- Front roller of a robotic mower; it trails behind a swivel and often turns on the spot.
- Measured from the axle's middle: the ground is 36 mm below and the fork's bridge 41 mm above. The fork's legs stand 14.5 mm to either side at the bridge and, with their draft, 14.9 mm at the axle.
- Runs on two sealed ball bearings, 6 × 13 × 5 mm, one at each end. A 0.5 mm shim lies between each bearing and the leg.
- Carries up to 60 N in shocks, at about 0.35 m/s.
- Must not cut tracks into soft turf or clog with clippings. Constantly damp.
- Yearly need: 40,000.

Axle height sets the diameter at 72 mm, and the legs' gap at the bridge, 29 mm, less two shims sets the hub at 28 mm. At the axle the legs stand wider, which leaves about 0.9 mm of side play. I mould the wheel in polypropylene, which takes up no water, so the bearing seats keep their size on wet grass.

The tread is 26 mm wide to spread the load. It is crowned by 1.8 mm, so the wheel turns on its middle when the fork swivels and its edges do not scrape the turf.

Each bearing pushes into a seat just under 13 mm across, up to a shoulder 9 mm from the middle. Between the shoulders the bore is about 11 mm, clear of the inner rings. The shoulders take side loads.

A 3.6 mm web in the middle joins hub and rim, with six ribs of 2.4 mm on each side. The mould parts in the middle of that web; rim, hub and ribs draw both ways from it.

Left open toward the legs, the twelve pockets between the ribs would be 11 mm deep, and wet clippings would pack into them. So I close each side with a 2 mm polypropylene disc, 64 mm across with an 18 mm hole, welded onto the ribs' ends, where it lies flush with the rim. The gaps at its edges, at most 0.2 mm, let in water but no clippings.

CAD program (CadQuery, mm):

```python
"""Caster wheel. A sealed bearing is pushed into each end of its hub, up to a shoulder.

The origin is the axle's middle, and z runs along the axle."""

import cadquery as cq

DRAFT = 0.7  # degrees, on the ribs
CASTER_R = 36
CASTER_W = 26
CASTER_HUB_W = 28
CASTER_BEARING = (13, 5)
COVER_D, COVER_BORE, COVER_T = 64, 18, 2

w, r, hub, seat, shoulder = CASTER_W / 2, CASTER_R, CASTER_HUB_W / 2, CASTER_BEARING[0] / 2 - 0.02, CASTER_HUB_W / 2 - CASTER_BEARING[1]
half = [(5.5, 0), (5.7, shoulder), (seat - 0.03, shoulder), (seat + 0.015, hub - 0.4), (seat + 0.4, hub), (8.8, hub), (9, 1.8), (r - 4.2, 1.8), (r - 4, 6), (r - 3.8, w), (r - 1.8, w)]
wheel = (
    cq.Workplane("XZ")
    .polyline([(x, -z) for x, z in half[:0:-1]] + half)
    .threePointArc((r, 0), (r - 1.8, -w))
    .close()
    .revolve(360, (0, 0), (0, 1))
)

rib_start, rib_end = 8, r - 3
ribs = (
    cq.Workplane("XY", origin=(0, 0, 1))
    .polarArray((rib_start + rib_end) / 2, 0, 360, 6)
    .rect(rib_end - rib_start, 2.4)
    .extrude(w - COVER_T - 1, taper=DRAFT)
)

# a disc welded onto the ribs' ends on each side keeps clippings out of the pockets
cover = (
    cq.Workplane("XY", origin=(0, 0, w - COVER_T))
    .circle(COVER_D / 2)
    .circle(COVER_BORE / 2)
    .extrude(COVER_T)
)

side = ribs.union(cover)
result = wheel.union(side).union(side.mirror("XY"))
```
